- Job: turn the hollow input of a robot's base reducer, round a fixed 45 mm cable tube.
- Datum: the input's flange face, z = 0, upward. The flange has a 53.96 mm spigot 3 mm high and six M5 threads, 6 mm deep, on a 74 mm circle.
- The driving pinion has 19 teeth, module 2, 20°, from z = -1 to 17, with its axis 90 mm away. Ratio about 3.7:1. The pinion's teeth are thinned by 0.04 mm; total play in the mesh is to stay under 0.1 mm.
- A steadying ball bearing, 55 x 72 x 9, sits from z = 21 to 30.
- A fixed ceiling lies at z = 19, with a 72 mm hole round the axis.
- Peak torque 47 N m, up to 1,090 rpm, in grease.
- 400 a year. The shop can't grind teeth.

A 90 mm centre distance at module 2 leaves 90 - 19 = 71 teeth. The rim is 16 mm wide, so the pinion overlaps it by 1 mm at each side. At 47 N m the tooth force is 47/0.071 = 660 N, which is light; the play is the harder demand.

It is turned and hobbed from 16MnCr5, then case hardened for wear. Hardening distorts the teeth, so the pilot and bearing seat are ground first and an outside gear shop grinds the flanks from that pilot. The teeth are thinned by 0.04 mm, making 0.08 mm in the mesh.

The 48 mm bore clears the tube by 1.5 mm. A 54 mm recess, 3.5 mm deep, centres the gear on the spigot. Screw heads are sunk 6 mm, since on the surface they would reach z = 21 and strike the ceiling. A 60 mm shoulder carries the bearing, whose seat is 0.01 mm over size for a light press.

The part in FreeCAD (millimetres):

```python
"""Centre gear. Turns the input of the J1 reducer round the cable tube."""

import math
import FreeCAD as App
import Part
from FreeCAD import Vector


def polar(radius, angle):
    return radius * math.cos(math.radians(angle)), radius * math.sin(math.radians(angle))


def ring(circle, count, start=None):
    """Evenly spaced spots on a bolt circle, half a step off the u axis unless a start is given."""
    return [polar(circle / 2, (180 / count if start is None else start) + 360 * k / count) for k in range(count)]


CLEAR = {3: 3.4, 4: 4.5, 5: 5.5, 6: 6.6, 8: 9, 10: 11, 12: 13.5, 14: 15.5}
LEAD = 0.5
SEAT_PRESS = 0.01
FLOAT = 1  # the other ring of a bearing that only steadies a reducer slides, so far from the next shoulder
J1_BORE = 48
GEAR_BEARING = (55, 72, 9)
GEAR_MODULE = 2
GEAR_TEETH = 71
BACKLASH = 0.04
GEAR_Z, GEAR_WIDE, GEAR_SPOTS, GEAR_PILOT, GEAR_RECESS = 141, 16, ring(74, 6), 54, 3.5
GEAR_CEILING = 160
TURNTABLE_BEARING_DEPTH = 2 + GEAR_BEARING[2] + FLOAT


def turned(profile):
    """A half section (radius, height) revolved about the z axis."""
    # Drawn on the -x side, so that the seam falls between two teeth
    points = [Vector(-r, 0, z) for r, z in profile]
    face = Part.Face(Part.makePolygon(points + points[:1]))
    return face.revolve(Vector(0, 0, 0), Vector(0, 0, 1), 360)


def broken(profile, size=LEAD):
    """An anticlockwise half section with its square outer corners chamfered."""
    out = []
    for before, here, after in zip(profile[-1:] + profile[:-1], profile, profile[1:] + profile[:1]):
        corner = Vector(*here)
        a, b = Vector(*before) - corner, Vector(*after) - corner
        if here[0] > 0 and abs(a.dot(b)) < 1e-6 and b.cross(a).z > 0 and min(a.Length, b.Length) > 2 * size:
            for way in (a, b):
                spot = corner + way * (size / way.Length)
                out.append((spot.x, spot.y))
        else:
            out.append(here)
    return out


def stepped(outside, inside):
    """A half section from its outer and inner steps, each (diameter, from, to) and rising."""
    side = lambda steps: [(d / 2, z) for d, low, high in steps for z in (low, high)]
    return side(outside) + side(inside)[::-1]


def flank(module, teeth, backlash):
    """Radius and half angle of an involute tooth from root to tip, at 20 degrees."""
    pressure, pitch = math.radians(20), module * teeth / 2
    base, root, tip = pitch * math.cos(pressure), pitch - 1.25 * module, pitch + module

    def involute(r):
        a = math.acos(min(base / r, 1))
        return math.tan(a) - a

    half = (math.pi * module / 2 - backlash) / (2 * pitch) + involute(pitch)
    start = max(base, root)
    radii = [root] * (root < base) + [start + (tip - start) * k / 4 for k in range(5)]
    return [(r, math.degrees(half - involute(r))) for r in radii]


def spline(points):
    curve = Part.BSplineCurve()
    curve.interpolate([Vector(*p) for p in points])
    return curve.toShape()


def arc(*points):
    return Part.Arc(*[Vector(*p) for p in points]).toShape()


def spur(teeth):
    """The face of a spur gear with a tooth on the x axis."""
    side, step, edges = flank(GEAR_MODULE, teeth, BACKLASH), 360 / teeth, []
    (root, foot), (tip, land) = side[0], side[-1]
    for k in range(teeth):
        at = k * step
        edges += [spline([polar(r, at - a) for r, a in side]),
                  arc(polar(tip, at - land), polar(tip, at), polar(tip, at + land)),
                  spline([polar(r, at + a) for r, a in side[::-1]]),
                  arc(polar(root, at + foot), polar(root, at + step / 2), polar(root, at + step - foot))]
    return Part.Face(Part.Wire(edges))


GEAR_SHOULDER = GEAR_CEILING + TURNTABLE_BEARING_DEPTH - FLOAT - GEAR_BEARING[2] - GEAR_Z
GEAR_BLANK = broken(stepped([(GEAR_MODULE * (GEAR_TEETH + 2), 0, GEAR_WIDE), (60, GEAR_WIDE, GEAR_SHOULDER), (GEAR_BEARING[0] + SEAT_PRESS, GEAR_SHOULDER, GEAR_SHOULDER + GEAR_BEARING[2])],
                            [(GEAR_PILOT, 0, GEAR_RECESS), (J1_BORE, GEAR_RECESS, GEAR_SHOULDER + GEAR_BEARING[2])]))
GEAR_HEAD, GEAR_SINK = 10, 6  # counterbore of the screw holes

part = turned(GEAR_BLANK)
part = part.common(spur(GEAR_TEETH).extrude(Vector(0, 0, GEAR_SHOULDER + GEAR_BEARING[2])))
for x, y in GEAR_SPOTS:
    part = part.cut(Part.makeCylinder(CLEAR[5] / 2, GEAR_WIDE + 2, Vector(x, y, -1)))
    part = part.cut(Part.makeCylinder(GEAR_HEAD / 2, GEAR_SINK + 1, Vector(x, y, GEAR_WIDE - GEAR_SINK)))

result = part
Part.show(result)
```
